Under the plastic lid of a warehouse vehicle, this part joins the lid and its keypad to a hinge arm. The lid's skin is 4 mm thick. Two M5 × 12 screws, 176 mm apart, come down through 2.5 mm of keypad and then the skin, and must find their threads in this part. The hinge arm is an 8 mm steel plate on edge, welded beneath along the line of the screws; its edge runs from 70 mm on one side of their midpoint to 78 mm on the other. A window in the skin begins 19 mm to one side of that line. Pulling the open lid against its stop loads each screw with about 160 N. Each lid has two such joints, so 800 are needed a year.

An 8 mm edge would dig into the plastic and has no width for a thread, so a flat strip goes between: 20 mm wide, 192 mm long, laser-cut from S235. It spreads the clamping over the skin and stays 9 mm clear of the window.

The thickness comes from the thread. At 5 mm, an M5 screw of 12 mm passes keypad and skin and still fills the whole thread, so no loose nuts are needed under the lid. It is also stiff enough: the farther screw stands 18 mm beyond the arm's end, and 160 × 18 = 2.9 N m on a 20 × 5 mm section is 35 MPa. The corners are rounded to 4 mm. The strip is welded to the arm and powder coated with it.

The model, in build123d:

```python
"""Lid bar."""

import math
from functools import cache
from build123d import *

Y = Vector(0, 1, 0)
Z = Vector(0, 0, 1)
SIDES = (-1, 1)
CUT = Mode.SUBTRACT
LID_WALL = 4
KEYPAD_SCREW = (139, 88)


def outline(corners):
    """A face from its corners (u, v), or (u, v, radius) where one is rounded."""
    spots, ends, edges = [Vector(*c[:2]) for c in corners], [], []
    for k, (corner, p) in enumerate(zip(corners, spots)):
        back, on = (spots[k - 1] - p).normalized(), (spots[(k + 1) % len(spots)] - p).normalized()
        radius, half = corner[2] if len(corner) > 2 else 0, math.radians(back.get_angle(on)) / 2
        ends.append((p + back * radius / math.tan(half), p + on * radius / math.tan(half)))
        if radius:
            edges.append(Edge.make_three_point_arc(ends[-1][0], p + (back + on).normalized() * radius * (1 / math.sin(half) - 1), ends[-1][1]))
    edges += [Edge.make_line(a[1], b[0]) for a, b in zip(ends, ends[1:] + ends[:1]) if (a[1] - b[0]).length > 1e-6]
    return Face(Wire.combine(edges)[0])


def prism(axis, section, low, high, mode=Mode.ADD):
    """Extrudes a section, or its corners, along an axis. Across Z it is drawn in (x, y), across Y in (x, z), across X in (y, z)."""
    plane = axis if isinstance(axis, Plane) else Plane.XY if axis == Z else Plane.XZ if axis == Y else Plane.YZ
    way = plane.z_dir if isinstance(axis, Plane) else axis
    face = outline(section) if isinstance(section, list) else section
    extrude(face.moved(Location(way * low) * plane.location), amount=high - low, dir=way, mode=mode)


def oblong(u0, u1, v0, v1, r=0):
    return [(u0, v0, r), (u1, v0, r), (u1, v1, r), (u0, v1, r)]


def block(x0, x1, y0, y1, z0, z1, r=0, mode=Mode.ADD):
    prism(Z, oblong(x0, x1, y0, y1, r), z0, z1, mode)


def rounds(axis, spots, d, low, high, mode=Mode.ADD):
    """Round bosses along an axis, at spots across it."""
    with BuildSketch() as discs:
        with Locations(*spots):
            Circle(d / 2)
    prism(axis, discs.sketch, low, high, mode)


def holes(axis, spots, d, low=-3000, high=3000):
    rounds(axis, spots, d, low, high, CUT)


LID_BAR_T = 5


@cache
def make_lid_bar():
    with BuildPart() as pad:
        block(-10, 10, -KEYPAD_SCREW[1] - 8, KEYPAD_SCREW[1] + 8, -LID_WALL - 0.1 - LID_BAR_T, -LID_WALL - 0.1, 4)
        holes(Z, [(0, s * KEYPAD_SCREW[1]) for s in SIDES], 5)
    return pad.part


result = make_lid_bar()
```
